A micro servo moves its pushrod through this arm, which swings 90° each way and takes 8 N at stall, square to the arm, on a steel ball. Heights are from 0.25 mm above the servo's top: the output shaft has a 20-tooth spline, 3.7 mm over the tips and 3.3 at the roots, up to 2.35, and a 1.4 × 3.5 mm screw with a head 2.8 across and 0.7 high; the ball's centre must stand 7.5 mm from the shaft's axis at 4.95, on a stud with an M1.4 × 0.3 shank 3.3 long and a collar that seats 1.25 below that centre. The helicopter vibrates, the air is dry, and 200,000 are wanted each year.

Vibration and a screwed-in ball point to PA6: it closes in behind the tap and grips the stud's thread. The horn is injection moulded over a splined core; the stud's hole is cored small, then drilled and tapped.

The arm is 3 wide and 1.5 thick. Beside the 5.3 mm hub the lever is 7.5 − 2.65 = 4.85 mm, so 8 N gives 39 N mm and 17 MPa. The ball stands 2 mm above the arm's middle and twists it too, by 16 N mm, about 10 MPa in shear.

The boss at the end hangs below the arm and is 2.9 deep, nearly twice the arm's thickness, so that the thread has length to resist tilting. The spline socket is 2.35 deep with 0.02 of play and a lead-in. Above it a 0.6 mm web takes the screw's clamp, and a recess 3.1 across sinks the head just below the top.

CAD program (FreeCAD, mm):

```python
"""Horn."""

import math
import FreeCAD as App
import Part
from FreeCAD import Vector

DRAFT = 0.5
BREAK = 0.1
SPLINE_TEETH, SPLINE_TIP, SPLINE_ROOT, SPLINE_TOP, SPLINE_PLAY, SPLINE_LEAD_IN = 20, 3.7, 3.3, 24.4, 0.02, 0.4
HORN_Z, HORN_HIGH, HUB_D, HORN_R, HORN_EDGE_R = 22.05, 3.7, 5.3, 7.5, 0.3
ARM_WIDE, BOSS_D, BOSS_HIGH, RIM_D, RIM_HIGH, RIM_BLEND = 3, 3.95, 2.9, 4.25, 0.6, 0.7
ARM_THICK, HORN_WEB, HORN_RECESS, HORN_CLEAR = 1.5, 0.6, 3.1, 1.5
STUD_D = 1.4


def edges_at(shape, z):
    return [e for e in shape.Edges
            if abs(e.CenterOfMass.z - z) < 0.001 and all(abs(v.Z - z) < 0.001 for v in e.Vertexes)]


def polar(r, angle):
    return r * math.cos(angle), r * math.sin(angle)


def mouth(at, z, d, size, way=1):
    """The cone that a lead-in takes out of a hole of diameter d, which opens upward (way 1) or downward (way -1) at height z."""
    return Part.makeCone(d / 2 + size, d / 2 - BREAK, size + BREAK, Vector(*at, z), Vector(0, 0, -way))


def spline_outline(z, play=0.0):
    """The serration that carries the horn."""
    pitch = 2 * math.pi / SPLINE_TEETH
    corners = ((SPLINE_ROOT, -0.4), (SPLINE_TIP, -0.1), (SPLINE_TIP, 0.1), (SPLINE_ROOT, 0.4))
    points = [Vector(*polar((d + play) / 2, (k + part) * pitch), z) for k in range(SPLINE_TEETH) for d, part in corners]
    return Part.Face(Part.makePolygon(points + points[:1]))


def rim_outline(z):
    """The hub, the arm and the boss, seen from above."""
    y = ARM_WIDE / 2
    hub_x = math.sqrt((HUB_D / 2) ** 2 - y ** 2)
    boss_x = HORN_R - math.sqrt((RIM_D / 2) ** 2 - y ** 2)
    a, b = Vector(hub_x, y, z), Vector(hub_x, -y, z)
    c, d = Vector(boss_x, -y, z), Vector(boss_x, y, z)
    return Part.Face(Part.Wire([
        Part.Arc(a, Vector(-HUB_D / 2, 0, z), b).toShape(),
        Part.LineSegment(b, c).toShape(),
        Part.Arc(c, Vector(HORN_R + RIM_D / 2, 0, z), d).toShape(),
        Part.LineSegment(d, a).toShape(),
    ]))


def drafted(height):
    return height * math.tan(math.radians(DRAFT))


socket = SPLINE_TOP - HORN_Z
rim_z = HORN_HIGH - RIM_HIGH

rim = rim_outline(rim_z).extrude(Vector(0, 0, RIM_HIGH))
rim = rim.makeFillet(HORN_EDGE_R, edges_at(rim, HORN_HIGH))

hub = Part.makeCone(HUB_D / 2 - drafted(rim_z), HUB_D / 2, rim_z)
arm = Part.makeBox(HORN_R, ARM_WIDE, ARM_THICK - RIM_HIGH, Vector(0, -ARM_WIDE / 2, HORN_HIGH - ARM_THICK))
blend = Part.makeCone(BOSS_D / 2, RIM_D / 2, RIM_BLEND, Vector(HORN_R, 0, rim_z - RIM_BLEND))
boss = Part.makeCylinder(BOSS_D / 2, BOSS_HIGH - RIM_HIGH, Vector(HORN_R, 0, HORN_HIGH - BOSS_HIGH))
horn = rim.multiFuse([hub, arm, blend, boss]).removeSplitter()
horn = horn.makeFillet(HORN_EDGE_R, edges_at(horn, HORN_HIGH - BOSS_HIGH))

horn = horn.cut(spline_outline(0, SPLINE_PLAY).extrude(Vector(0, 0, socket)))
horn = horn.cut(mouth((0, 0), 0, SPLINE_ROOT, SPLINE_LEAD_IN, -1))
recess_z = socket + HORN_WEB
horn = horn.cut(Part.makeCylinder(HORN_RECESS / 2, HORN_HIGH - recess_z + 1, Vector(0, 0, recess_z)))
horn = horn.cut(Part.makeCylinder(HORN_CLEAR / 2, HORN_HIGH + 2, Vector(0, 0, -1)))
horn = horn.cut(Part.makeCylinder(STUD_D / 2, HORN_HIGH + 2, Vector(HORN_R, 0, -1)))

result = horn.removeSplitter()
Part.show(result)
```
